Two identical pieces meet face to face to form the housing of a 3/4 inch sanitary butterfly valve, and come apart yearly to renew its seal; 10,000 are needed a year. From the joint face and pipe axis, each holds half of a rubber seat 28 mm across and 18 mm wide, to be squeezed 10%, with lips 22.2 to 26 mm across reaching 10.5 mm from the joint. It also holds half of two 14 mm bushes lying 12 to 27 mm out on the stem's axis; an 11.95 mm stem leaves on one side and ends 26 mm out on the other. A handle sleeve 31 mm across sits 34 mm out, and its legs grip both outer faces, 20 mm apart, inward to 29 mm, with 610 N each. The pipe end, 34 mm from the joint, is an ASME BPE type A ferrule: rim 25, bore 15.75, neck 19.05 mm, gasket 21.8 mm outside. Liquid and acid or caustic cleaner, at 10 bar and up to 130 °C, need Ra 0.8 µm.

Hot cleaning acid and caustic call for 316. The shape runs from a wide flange to a 19.05 mm neck, so I forge it and avoid most of the 1 kg of chips that each would leave from bar. It is then turned, milled and polished.

The pocket is 28 mm across and 8.1 mm deep, so two closed halves squeeze the seat from 18 to 16.2 mm. A ring groove from 21.8 to 28 mm, 11.5 mm deep, takes the lip. The bush channel is half round, and a cutter leaves its end rounded, so a cross slot adds a square shoulder at 27 mm. One end stays blind, which saves a plug.

Pressure over the pocket parts the halves with 616 N. Four M6 screws at 7 N m give about 5.8 kN each. They stand at 45 degrees to the stem on a 67 mm circle, so their heads clear both the sleeve and the 51.5 mm boss. The 10 mm flange gives the legs their 20 mm, and a flat at 34 mm seats the sleeve.

The part in OpenSCAD (millimetres):

```openscad
// Body half.

$fn = 96;

BORE = 15.75;
NECK_D = 19.05;
FERRULE_D = 25;
FERRULE_T = 3.6;
FERRULE_ANGLE = 20;  // tapered back for the clamp
GASKET_CIRCLE = 20.3;  // the rim centres a gasket 21.8 outside
GASKET_R = 0.8;
GASKET_DEPTH = 2.15;  // groove floor and sealing land under the rim
LAND_DEPTH = 0.8;
LAND_D = GASKET_CIRCLE - 2 * (GASKET_DEPTH - LAND_DEPTH + (sqrt(2) - 1) * GASKET_R);  // the groove's inner flank rises at 45 degrees
EDGE = 0.5;
BREAK = 0.3;
BODY_D = 79;
FLANGE_T = 10;
HALF_L = 34;
FLAT_X = 34;
BOSS_D = 51.5;
BOSS_Z = 14;
CONE_Z = 20.5;
BOSS_FILLET = 1;
NECK_FILLET = 1.6;
BOLT_CIRCLE = 67;
BOLT_HOLE = 6.6;
BOLTS = 4;
BOLT_START = 45;
POCKET_D = 28;
POCKET_Z = 8.1;  // the seat fills nine tenths of it
LIP_GROOVE_D = 21.8;
LIP_GROOVE_Z = 11.5;
CHANNEL_D = 14;
CHANNEL_END_R = 5;
STEM_EXIT_D = 12.5;
STOP_W = 3.5;  // cross slot whose outer wall stops the bush
STOP_L = 17;
STOP_Z = 7.3;
STOP_R = 1.5;
BUSH_L = 15;
BUSH_X = 12;
BUSH_END = BUSH_X + BUSH_L;

ARC_STEPS = 8;
eps = 0.01;

function unit(v) = v / norm(v);

function arc(centre, r, start, sweep) =
    [for (i = [0:ARC_STEPS]) let (a = start + sweep * i / ARC_STEPS) centre + r * [cos(a), sin(a)]];

// Arc of radius r that rounds corner p on the way from a to b.
function fillet(a, p, b, r) =
    let (
        u = unit(a - p),
        v = unit(b - p),
        half = acos(u * v) / 2,
        centre = p + unit(u + v) * r / sin(half),
        start = p + u * r / tan(half) - centre
    )
    arc(centre, r, atan2(start[1], start[0]), sign(cross(v, u)) * (180 - 2 * half));

// Half section of a body half, as radius and height.
module body_section() {
    rim = BODY_D / 2;
    boss = BOSS_D / 2;
    neck = NECK_D / 2;
    ferrule = FERRULE_D / 2;
    bore = BORE / 2;
    pocket = POCKET_D / 2;
    back = HALF_L - FERRULE_T;
    neck_top = back - (ferrule - neck) * tan(FERRULE_ANGLE);
    polygon(concat(
        [[pocket, EDGE], [pocket + EDGE, 0],
         [rim - BREAK, 0], [rim, BREAK],
         [rim, FLANGE_T - EDGE], [rim - EDGE, FLANGE_T]],
        fillet([rim, FLANGE_T], [boss, FLANGE_T], [boss, BOSS_Z], BOSS_FILLET),
        fillet([boss, FLANGE_T], [boss, BOSS_Z], [neck, CONE_Z], EDGE),
        fillet([boss, BOSS_Z], [neck, CONE_Z], [neck, neck_top], NECK_FILLET),
        fillet([neck, CONE_Z], [neck, neck_top], [ferrule, back], NECK_FILLET),
        [[ferrule, back],
         [ferrule, HALF_L - BREAK], [ferrule - BREAK, HALF_L],
         [bore, HALF_L],
         [bore, POCKET_Z + BREAK], [bore + BREAK, POCKET_Z],
         [pocket, POCKET_Z]]
    ));
}

// The gasket's room in the ferrule, as radius and height: sunk land, groove and standing rim.
module gasket_section() {
    wall = GASKET_CIRCLE / 2 + GASKET_R;
    land = HALF_L - LAND_DEPTH;
    floor_z = HALF_L - GASKET_DEPTH;
    polygon(concat(
        arc([GASKET_CIRCLE / 2, floor_z + GASKET_R], GASKET_R, 225, 135),
        [[wall, HALF_L - BREAK], [wall + BREAK, HALF_L], [wall + BREAK, HALF_L + eps],
         [0, HALF_L + eps], [0, land], [LAND_D / 2, land]]
    ));
}

// Ring groove for the seat's lip, with its inner edge broken.
module lip_groove_section() {
    lip = LIP_GROOVE_D / 2;
    polygon([
        [lip - BREAK - eps, POCKET_Z - eps], [POCKET_D / 2, POCKET_Z - eps],
        [POCKET_D / 2, LIP_GROOVE_Z], [lip, LIP_GROOVE_Z], [lip, POCKET_Z + BREAK]
    ]);
}

module rounded_rectangle(size, r) {
    offset(r = r) square([size[0] - 2 * r, size[1] - 2 * r], center = true);
}

// Flat for the sleeve, with its chamfer.
module flat() {
    rotate([90, 0, 0])
        linear_extrude(BODY_D + 2 * eps, center = true)
            polygon([
                [FLAT_X, -eps], [BODY_D, -eps], [BODY_D, FLANGE_T + eps],
                [FLAT_X - EDGE - eps, FLANGE_T + eps], [FLAT_X, FLANGE_T - EDGE]
            ]);
}

// Half-round channel for the bushes, blind behind the short stem.
module channel() {
    length = 2 * (BUSH_END - STOP_W + CHANNEL_END_R);
    rotate([0, 90, 0])
        rotate_extrude() {
            intersection() {
                rounded_rectangle([CHANNEL_D, length], CHANNEL_END_R, $fn = 48);
                translate([0, -length]) square([CHANNEL_D, 2 * length]);
            }
            square([STEM_EXIT_D / 2, BODY_D]);
        }
}

// Square shoulders behind the bushes.
module stops() {
    for (side = [-1, 1])
        translate([side * (BUSH_END - STOP_W / 2), 0, -eps])
            linear_extrude(STOP_Z + eps)
                rounded_rectangle([STOP_W, STOP_L], STOP_R, $fn = 48);
}

module bolt_holes() {
    for (i = [0:BOLTS - 1])
        rotate([0, 0, BOLT_START + i * 360 / BOLTS])
            translate([BOLT_CIRCLE / 2, 0, -eps])
                cylinder(d = BOLT_HOLE, h = FLANGE_T + 2 * eps);
}

difference() {
    rotate_extrude($fn = 144)
        difference() {
            body_section();
            gasket_section();
            lip_groove_section();
        }
    flat();
    channel();
    stops();
    bolt_holes();
}
```
